The main bay of a floor-standing cabinet needs a cover over its frame, 1194 mm wide and 464 mm deep, that keeps dust and oil mist out to IP54. It lies on four washers 2.5 mm thick round M12 lifting bolts, whose axes are 27 mm from the frame's sides and 25 mm from its front and rear, and it squeezes a foam strip, 8 mm wide and 4 mm thick when free, whose middle runs 8.5 mm inside the frame's edges. An earth strap from the frame ends at an M6 stud under the cover, 140 mm from the frame's left side and from its front. Shut doors leave 4 mm in front of the frame, the rear panel begins 16 mm below the frame's top, and the next bay's cover starts 4 mm beyond the frame's side; the crane pulls on the bolts and not on this part, of which 300 a year are built without dedicated press tools.

Since the bolts take the crane's load, the roof only has to stay flat on its seal. I laser cut it from 1.5 mm DC01, fold it, weld the earth stud under it and powder coat it with the stud masked. The stud is a bought part and is not in the program; without its strap, foam and paint could leave the roof live after a fault.

It measures 1198 x 468 mm, so it covers the frame by 2 mm all round and stays 2 mm from its neighbour. The front and rear edges are folded down 18 mm. They stiffen the sheet along its length, where the foam pushes up between bolts 1140 mm apart.

These lips end 14 mm below the frame's top, 2 mm above the rear panel. In front, the lip's outer face stands 2 mm before the frame, which leaves 2 mm to the shut doors. The two short ends stay flat.

Four holes of 13.5 mm give the M12 bolts some play. The washers fix the gap, so at the bolts the foam is squeezed by (4 - 2.5) / 4 = 38%, however hard they are tightened.

Held by the four bolts alone, the roof would be too weak for IP54. A soft closed-cell foam pushes with about 0.03 N/mm², which is 0.24 N per mm of strip. A lip with 30 mm of the sheet has I = 1900 mm⁴, and would bow by 5 x 0.24 x 1140⁴ / (384 x 210000 x 1900) = 13 mm, but the foam is squeezed by only 1.5 mm. So it would go slack in the middle of the long edges, and of the flat ends too.

Each of the four sides therefore has two screws as well, which part the line between its bolts into thirds: eight holes of 6.2 mm for 5.5 mm tapping screws, with spacers 2.5 mm thick glued under the sheet, which like the stud are not in the program. I ask the frame's designer for a 4.2 mm pilot hole under each, in the top of the frame only: along the front and rear 25 mm from the edge and 190 mm either side of the middle, along the sides 27 mm from the edge and 69 mm either side of the middle. Over 380 mm, a third of the span, a lipped edge bows by 13 / 3⁴ = 0.2 mm. Over 138 mm a flat end, taken as a strip 60 mm wide with I = 17 mm⁴, bows by 5 x 0.24 x 138⁴ / (384 x 210000 x 17) = 0.3 mm. I allow 0.5 mm with their tilt, which leaves a squeeze of (1.5 - 0.5) / 4 = 25%. All twelve holes lie inside the foam, so sealant goes under every head.

CAD program (CadQuery, mm):

```python
"""Roof. The origin is the middle of the sheet's underside, 2.5 above the frame's top; the front is at -Y."""

import cadquery as cq

WIDTH = 1200
FRAME_D = 464  # 500 over doors and rear panel
INSET = 3  # of a frame from the edge of its bay
SHEET = 1.5
BEND_R = 2  # inside radius
LIFT_AT = (27, 25)  # M12 threads, from the frame's corner
ROOF_LIP = 18
CLEAR = 6.2  # for 5.5 tapping screws

half = WIDTH / 2 - INSET
length = 2 * (half + 2)
depth = FRAME_D + 4
bolt_x, bolt_y = half - LIFT_AT[0], FRAME_D / 2 - LIFT_AT[1]
thirds = ((bolt_x / 3, bolt_y), (bolt_x, bolt_y / 3))  # of the lines between the bolts
screws = [(i * x, k * y) for x, y in thirds for i in (-1, 1) for k in (-1, 1)]
foot = cq.Workplane("XY", origin=(0, 0, SHEET - ROOF_LIP))

inside = (
    foot.box(length, depth - 2 * SHEET, ROOF_LIP - SHEET, centered=(True, True, False))
    .edges("|X and >Z")
    .fillet(BEND_R)
)

result = (
    foot.box(length, depth, ROOF_LIP, centered=(True, True, False))
    .edges("|X and >Z")
    .fillet(BEND_R + SHEET)
    .cut(inside)
    .faces(">Z")
    .workplane(origin=(0, 0, 0))
    .rarray(2 * bolt_x, 2 * bolt_y, 2, 2)
    .hole(13.5)
    .faces(">Z")
    .workplane(origin=(0, 0, 0))
    .pushPoints(screws)
    .hole(CLEAR)
)
```
